- Carries a potato planter's furrow shoe below the post that sets its depth.
- The post is 20 mm square and 113 mm long, upright, and can be bored lengthwise. Datum: the centre of its foot.
- The shoe is a V of 3 mm plate with 90 degrees between its wings, bent to a radius of 6 mm inside and open to the rear. Its ridge leans 32 degrees forward going down, with its inner face 9 mm ahead of a parallel line that leaves the post's axis 38 mm below the foot.
- Along that line, the shoe reaches from 24 to 203 mm beyond the corner.
- The shoe's point runs 210 mm below the foot. The tractor can put 600 N on it, pushing rearward, and this must not bend the part.
- Soil and stones; 1,000 a year.

The worst section is just under the post, where 600 N acts on a 210 mm lever: 126 N m. A 16 mm round rod has a section modulus of 402 mm³, so it sees 313 MPa. S355 yields at 355, which leaves about 13%. A thicker rod would leave too little wall in a 20 mm post, so a hard stone will bend this one first.

The rod is one piece with a single bend. The upper leg is 151 mm from the corner, which takes it right through the post to its top. It can be welded there, clear of the highest stress. The lower leg leans 32 degrees forward and is 150 mm long, so 126 mm of it lies inside the shoe for welding.

The bend has a centreline radius of 28 mm. That is 20 mm inside, or 1.25 diameters, which the wire bender can form cold. It starts 30 mm below the post, so the rod enters the bore straight.

The model, in FreeCAD:

```python
"""Opener shank.

Origin: the knee, where the centrelines of its legs meet, 38 mm below the centre of the post's foot.
y points up and x to the rear.
"""

import math

import FreeCAD as App
import Part
from FreeCAD import Vector

POST_L = 113
POST_Z = 283
SHANK_D, SHANK_R, SHANK_DOWN, KNEE_Z, RAKE = 16, 28, 150, 245, 32
SHANK_UP = POST_Z + POST_L - KNEE_Z


def polar(r, angle):
    a = math.radians(angle)
    return Vector(r * math.cos(a), r * math.sin(a), 0)


# distance from the knee to each end of its bend
bend = SHANK_R * math.tan(math.radians(RAKE / 2))

upper = Part.makeCylinder(SHANK_D / 2, SHANK_UP - bend, Vector(0, bend, 0), Vector(0, 1, 0))

section = Part.Face(Part.Wire(Part.makeCircle(SHANK_D / 2, Vector(0, bend, 0), Vector(0, 1, 0))))
knee = section.revolve(Vector(-SHANK_R, bend, 0), Vector(0, 0, -1), RAKE)

lower = Part.makeCylinder(
    SHANK_D / 2, SHANK_DOWN - bend, polar(bend, -90 - RAKE), polar(1, -90 - RAKE)
)

result = upper.multiFuse([knee, lower]).removeSplitter()
Part.show(result)
```
